- One layer of a servo rotor core 80 mm long, which carries the magnets of eight poles on a shaft.
- Shaft seat: 25.04 mm diameter. The core must pass 15 N m to it.
- Magnets: flat-backed, 13 mm wide and 2.8 mm thick, bonded on every 45 degrees. Their outside lies on a 48 mm circle.
- The core is built in four blocks, each turned 3.75 degrees from the last, all from the same sheet.
- Inertia of the whole core without shaft and magnets: at most 0.00019 kg m².
- Speed 4,700 rpm; temperature up to 100 °C.
- 5,000 motors a year.

The sheet is M400-50A electrical steel, 0.5 mm thick, so a core takes 160 and the yearly need is 800,000. That pays for a compound die. It cuts bore, holes and outline in one stroke, so they run true to each other.

The outline is an octagon, 42.4 mm across flats, which puts the 2.8 mm magnets on their 48 mm circle. A nose 0.7 mm high at each corner spaces the magnets, with 0.05 mm of play on each side.

The bore is plain and round, 25 mm. Any block can then sit at its own angle, and the 0.04 mm press carries the torque without a key.

Eight 4.5 mm holes bring the core down from about 0.000198 to 0.000175 kg m². They sit under the middle of the poles, where the flux divides to either side, and leave about 2 mm of steel to the bore and to the flats.

The model, in build123d:

```python
"""Rotor sheet."""

import math
from build123d import *

SHEET = 0.5
POLES = 8
ROTOR_AF = 42.4
ROTOR_SEAT = 25
MAGNET_W, NOSE_H = 13, 0.7
LIGHT_HOLE, LIGHT_R = 4.5, 16.8  # under each pole, for low inertia
BOTTOM = (Align.CENTER, Align.CENTER, Align.MIN)


def polar(radius, angle):
    return radius * math.cos(math.radians(angle)), radius * math.sin(math.radians(angle))


def turned(x, y, angle):
    c, s = polar(1, angle)
    return x * c - y * s, x * s + y * c


def outline(points, plane=Plane.XZ):
    """A closed sketch through (u, v) or (u, v, corner radius); on the XZ plane it is a half section to revolve."""
    with BuildSketch(plane) as sketch:
        with BuildLine():
            Polyline(*[p[:2] for p in points], close=True)
        make_face()
        for u, v, radius in (p for p in points if len(p) == 3):
            fillet(sketch.vertices().sort_by_distance((u, v, 0))[0], radius)
    return sketch.sketch


POLE_ANGLES = [k * 360 / POLES for k in range(POLES)]
ROTOR_OUTLINE = [(*turned(ROTOR_AF / 2 + up, side * (MAGNET_W / 2 + 0.05), a), 0.25) for a in POLE_ANGLES
                 for up, side in ((NOSE_H, -1), (0, -1), (0, 1), (NOSE_H, 1))]

with BuildPart() as sheet:
    extrude(outline(ROTOR_OUTLINE, Plane.XY), amount=SHEET, dir=(0, 0, 1))
    Cylinder(ROTOR_SEAT / 2, SHEET, align=BOTTOM, mode=Mode.SUBTRACT)
    with PolarLocations(LIGHT_R, POLES):
        Cylinder(LIGHT_HOLE / 2, SHEET, align=BOTTOM, mode=Mode.SUBTRACT)

result = sheet.part
```
